- Plate between a servo's motor and gears; 20,000 a year.
- Datum: the case's ledge, with x from the output axis, all on the centre line.
- Case recess: 38.0 x 17.8, 1.8 deep, its middle at x 10. Its top 0.9 is 0.7 wider all round for a seal, which the plate's edge backs. A cover closes it. Screws of 2.0 pass at x -7.5 and 27.5, y ±7.4, and of 1.6 at x 6.5, y ±8.05. Round them stand the cover's posts, 2.1 and 1.8 in radius, which end level with the case's top.
- x 0: bearing, bore 6, at 4.8 to 7.3 high, 171 N sideways. A 3.8 mm sensor key turns inside it. The sensor's flange lies at -2.0, its 4.9 mm neck ends at 2.2; screws at y ±6.9.
- x 10.75: bush 4.0 x 1.8, top at 2.6, 80 N. A 14.7 mm wheel turns at 2.8 to 4.0.
- x 19.3: motor below, centred by its nose, 4.05 across and 1.0 high; two M1.6 screws at y ±5. Its 3.5 mm pinion reaches 4.1 and drives that wheel.
- x 19.75: fixed 1.47 mm pin. Its gear's thrust washer lies at 8.0, and the gear has a 6.8 mm hollow from 4.4 up.

Bearing boss, pin seats and sensor mount have to keep their places to each other, so I mould them in one piece, in PA6-GF30. The plate is 1.7 thick and 37.9 x 17.7. It lies 0.1 below the case's top, and six pips 0.14 high are crushed by the cover, which clamps the deck without being held off.

The bearing boss is 6.0 outside with a bore of about 4.1 for the key. The weakest section is in the pedestal under it, 3.65 mm below the bearing's middle, where the room for the sensor's neck ends. There 171 N gives about 29 MPa, before a cross brace takes its share.

The fixed pin stands only 0.45 from the motor's axis, so a hood covers the pinion, open toward the wheel, and a post on its roof holds the pin. Four crush ribs grip the pin in a hole 2.5 mm deep and take up moulding scatter. Three outer ribs brace the hood and stop below the gear above.

Every edge fits the recess, so the sprue feeds the underside and is cut level with the sensor's bosses.

CAD program (CadQuery, mm):

```python
"""Gear deck. Here x runs from the case's middle, with the output axis at -10, and the case's ledge lies at z 23.4."""

import math
import cadquery as cq

LENGTH = 40.4
WIDTH = 20.2
WALL, DRAFT, ROOT_R = 1.2, 0.5, 0.3
CASE_TOP = 25.2
ROOM_L, ROOM_W = LENGTH - 2 * WALL, WIDTH - 2 * WALL
SPIGOT_PLAY = 0.1
SCREW_X, SCREW_Y, POST_R, NOTCH_R = 17.5, 7.4, 2.1, 1.15  # case screws and their posts
TOP_SCREW_X, TOP_SCREW_Y = -3.5, 8.05
TOP_SCREW_HOLE_D = 1.8
COLUMN_R = 1.8
GEAR_ROOM = 0.15  # between the tips of a wheel and the case
DECK_Z = 23.4
MODULE, OUTPUT_MODULE = 0.3, 0.5  # module 0.3 is the finest hob
MOTOR_PINION_TEETH, SECOND_PINION_TEETH, THIRD_PINION_TEETH = 9, 12, 10
FIRST_WHEEL_TEETH, THIRD_WHEEL_TEETH, OUTPUT_WHEEL_TEETH = 48, 48, 33
FIRST_WHEEL_SHIFT, FIRST_WHEEL_ADDENDUM, FIRST_WHEEL_FOOT = -0.5, 1, 26.2
FIRST_WHEEL_TIP_D = MODULE * (FIRST_WHEEL_TEETH + 2 * FIRST_WHEEL_ADDENDUM + 2 * FIRST_WHEEL_SHIFT)
OUTPUT_X = -10.0
CENTRE_X = OUTPUT_X + OUTPUT_MODULE * (OUTPUT_WHEEL_TEETH + THIRD_PINION_TEETH) / 2
SECOND_X = CENTRE_X + MODULE * (THIRD_WHEEL_TEETH + SECOND_PINION_TEETH) / 2
MOTOR_X = CENTRE_X + MODULE * (FIRST_WHEEL_TEETH + MOTOR_PINION_TEETH) / 2
CENTRE_PIN_FOOT, CENTRE_BUSH_D = 24.2, 4.0
SHORT_PIN_D, SHORT_PIN_FOOT, SHORT_PIN_WASHER_Z = 1.47, 28.9, 31.4
BUSH_L = 1.8
BUSH_GRIP = 0.04
BUSH_WALL = 1.0
BEARING_BORE = 6.0
BEARING_T = 2.5
LOWER_BEARING_Z = 28.2
RIM_T, RIM_H = 0.9, 1.2
DECK_TOP, PIP_R, PIP_H = CASE_TOP - 0.1, 0.3, 0.14  # the deck lies below the case's top, and the cover clamps it by crushing six pips
PEDESTAL_D, KEY_BORE_D, POT_SEAT_TOP, BRACE_T, BRACE_TOP = 6.7, 4.1, 25.8, 1.1, 27.8
HOOD_R, HOOD_BORE_D, HOOD_MOUTH, HOOD_CEILING, HOOD_ROOF, HOOD_POST_R = 3.1, 4.1, 0.9, 27.8, 30.0, 2.1
HOOD_RIB_R, HOOD_RIB_TOP, HOOD_RIB_ANGLE, PIN_PLAY = 6.5, 27.4, 55, 0.02
POT_Z, POT_SCREW_Y, POT_BOSS_D, POT_PILOT_D = 21.4, 6.9, 3.5, 1.35
SPRUE_X, SPRUE_D, SPRUE_DRAFT = -2.8, 3.0, 1  # between the potentiometer and the motor's cradle
MOTOR_SCREW_Y = 5.0
MOTOR_HOLE_D = 1.8
POT_BUSH_D = 4.9
CRUSH_R = 0.3
CRUSH_GRIP = 0.045
SENSOR_SCREW_L = 4.0
CORNERS = [(sx, sy) for sx in (-1, 1) for sy in (-1, 1)]
TOP_SCREWS = [(TOP_SCREW_X, s * TOP_SCREW_Y) for s in (-1, 1)]
POT_SCREWS = [(OUTPUT_X, s * POT_SCREW_Y) for s in (-1, 1)]
MOTOR_SCREWS = [(MOTOR_X, s * MOTOR_SCREW_Y) for s in (-1, 1)]


def level(z):
    return cq.Workplane("XY", origin=(0, 0, z))


def cylinders(points, z, radius, height):
    return level(z).pushPoints(points).circle(radius).extrude(height)


def cones(points, z, foot_r, top_r, height):
    cone = cq.Solid.makeCone(foot_r, top_r, height)
    return level(z).pushPoints(points).eachpoint(lambda loc: cone.moved(loc), useLocalCoordinates=True)


def corner_blocks(radius):
    """Four blocks, each rounded about its case screw and running out past the case's corner."""
    return (
        level(DECK_Z)
        .pushPoints([(sx * (SCREW_X + 4 - radius), sy * (SCREW_Y + 4 - radius)) for sx, sy in CORNERS])
        .rect(8, 8)
        .extrude(DECK_TOP - DECK_Z)
        .edges("|Z")
        .fillet(radius)
    )


# What enters a rebate of the middle case, with its corners open round the case screws
deck = (
    level(DECK_Z)
    .rect(ROOM_L - SPIGOT_PLAY, ROOM_W - SPIGOT_PLAY)
    .extrude(DECK_TOP - DECK_Z)
    .cut(corner_blocks(NOTCH_R))
)

# Rims that centre the cover, between its posts and columns
rim_x, reach = (ROOM_L - SPIGOT_PLAY - RIM_T) / 2, (ROOM_W - SPIGOT_PLAY - RIM_T) / 2
post_x, post_y = SCREW_X - POST_R - 0.2, SCREW_Y - POST_R - 0.2
deck = deck.union(
    level(DECK_TOP).pushPoints([(-rim_x, 0), (rim_x, 0)]).rect(RIM_T, 2 * post_y).extrude(RIM_H, taper=3)
)
for x0, x1 in ((-post_x, TOP_SCREW_X - COLUMN_R - 0.2), (TOP_SCREW_X + COLUMN_R + 0.2, post_x)):
    deck = deck.union(
        level(DECK_TOP)
        .pushPoints([((x0 + x1) / 2, -reach), ((x0 + x1) / 2, reach)])
        .rect(x1 - x0, RIM_T)
        .extrude(RIM_H, taper=3)
    )
deck = deck.cut(
    level(DECK_Z)
    .pushPoints([(x, y + math.copysign(1, y)) for x, y in TOP_SCREWS])
    .slot2D(2 + TOP_SCREW_HOLE_D, TOP_SCREW_HOLE_D, 90)
    .extrude(DECK_TOP - DECK_Z)
)
post_pip, column_pip = (NOTCH_R + POST_R) / 2 * math.cos(math.pi / 4), (TOP_SCREW_HOLE_D / 2 + COLUMN_R) / 2
pips = [(sx * (SCREW_X - post_pip), sy * (SCREW_Y - post_pip)) for sx, sy in CORNERS]
pips += [(x - column_pip, y) for x, y in TOP_SCREWS]
deck = deck.union(cones(pips, DECK_TOP, PIP_R, PIP_R - PIP_H, PIP_H))

# Pedestal and boss of the lower bearing, braced to the rims against the tooth force
output = [(OUTPUT_X, 0)]
deck = (
    deck.union(cones(output, DECK_TOP, PEDESTAL_D / 2 + 0.04, PEDESTAL_D / 2, LOWER_BEARING_Z - DECK_TOP))
    .union(cylinders(output, DECK_TOP, BEARING_BORE / 2, LOWER_BEARING_Z + BEARING_T - DECK_TOP))
    .edges(">Z")
    .chamfer(0.3)
)
deck = deck.edges("%CIRCLE").filter(lambda e: e.radius() > PEDESTAL_D / 2 + 0.01).fillet(2 * ROOT_R)
deck = deck.union(
    cq.Workplane("YZ", origin=(OUTPUT_X, 0, 0))
    .polyline([
        (-reach, DECK_TOP), (reach, DECK_TOP), (reach, DECK_TOP + RIM_H),
        (PEDESTAL_D / 2, BRACE_TOP), (-PEDESTAL_D / 2, BRACE_TOP), (-reach, DECK_TOP + RIM_H),
    ])
    .close()
    .extrude(BRACE_T / 2, both=True)
)
# Round room for the first wheel, which widens upward by the draft
deck = deck.cut(
    level(FIRST_WHEEL_FOOT - 0.3)
    .center(CENTRE_X, 0)
    .circle(FIRST_WHEEL_TIP_D / 2 + GEAR_ROOM)
    .extrude(LOWER_BEARING_Z - (FIRST_WHEEL_FOOT - 0.3), taper=-DRAFT)
)

# Ribbed hood over the motor pinion, open toward the first gear, with a post whose four crush ribs grip the short pin
second = [(SECOND_X, 0)]
mouth_x = MOTOR_X - HOOD_MOUTH
mouth_y = math.sqrt(HOOD_R**2 - (SECOND_X - mouth_x) ** 2)
deck = deck.union(
    level(DECK_TOP)
    .moveTo(mouth_x, -mouth_y)
    .threePointArc((SECOND_X + HOOD_R, 0), (mouth_x, mouth_y))
    .close()
    .extrude(HOOD_ROOF - DECK_TOP, taper=DRAFT)
)
rib = (
    cq.Workplane("XZ")
    .polyline([
        (HOOD_POST_R, DECK_TOP), (HOOD_RIB_R, DECK_TOP),
        (HOOD_R + 0.5, HOOD_RIB_TOP), (HOOD_POST_R, HOOD_RIB_TOP),
    ])
    .close()
    .extrude(RIM_T / 2, both=True)
)
for angle in (-HOOD_RIB_ANGLE, 0, HOOD_RIB_ANGLE):
    deck = deck.union(rib.rotate((0, 0, 0), (0, 0, 1), angle).translate((SECOND_X, 0, 0)))
deck = deck.union(
    cones(second, HOOD_CEILING, HOOD_POST_R, HOOD_POST_R - 0.04, SHORT_PIN_WASHER_Z - HOOD_CEILING)
)
pin_depth = SHORT_PIN_WASHER_Z - SHORT_PIN_FOOT
crush_ribs = (
    level(SHORT_PIN_FOOT)
    .center(SECOND_X, 0)
    .polarArray(SHORT_PIN_D / 2 - CRUSH_GRIP + CRUSH_R, 0, 360, 4)
    .circle(CRUSH_R)
    .extrude(pin_depth)
)
deck = deck.cut(cylinders(second, SHORT_PIN_FOOT, (SHORT_PIN_D + PIN_PLAY) / 2, pin_depth).cut(crush_ribs))
deck = deck.cut(cones(second, SHORT_PIN_WASHER_Z - 0.3, SHORT_PIN_D / 2 - 0.1, SHORT_PIN_D / 2 + 0.2, 0.3))

centre = [(CENTRE_X, 0)]
deck = deck.union(
    cylinders(centre, DECK_TOP, CENTRE_BUSH_D / 2 + BUSH_WALL, CENTRE_PIN_FOOT + BUSH_L - 0.2 - DECK_TOP)
)
deck = deck.cut(cylinders(centre, CENTRE_PIN_FOOT, (CENTRE_BUSH_D - BUSH_GRIP) / 2, BUSH_L))
deck = deck.union(cylinders(POT_SCREWS, POT_Z, POT_BOSS_D / 2, DECK_Z - POT_Z))
deck = deck.union(cylinders(POT_SCREWS, DECK_TOP, POT_BOSS_D / 2 - 0.2, RIM_H))

# Every edge fits the rebate, so the deck is fed from below, and the sprue is cut level with the bosses
deck = deck.union(
    level(DECK_Z).center(SPRUE_X, 0).circle(SPRUE_D / 2).extrude(-(DECK_Z - POT_Z), taper=SPRUE_DRAFT)
)

# The bores that are cored from the deck's underside
deck = (
    deck.cut(cylinders(output, DECK_Z, POT_BUSH_D / 2 + 0.03, POT_SEAT_TOP - DECK_Z))
    .cut(cones(output, DECK_Z, KEY_BORE_D / 2 + 0.04, KEY_BORE_D / 2 - 0.03, LOWER_BEARING_Z + BEARING_T - DECK_Z))
    .cut(cones([(MOTOR_X, 0)], DECK_Z, HOOD_BORE_D / 2, HOOD_BORE_D / 2 - 0.04, HOOD_CEILING - DECK_Z))
    .cut(cylinders(POT_SCREWS, POT_Z, POT_PILOT_D / 2, SENSOR_SCREW_L + 0.2))
    .cut(cylinders(MOTOR_SCREWS, DECK_Z, MOTOR_HOLE_D / 2, DECK_TOP - DECK_Z))
)

result = deck
```
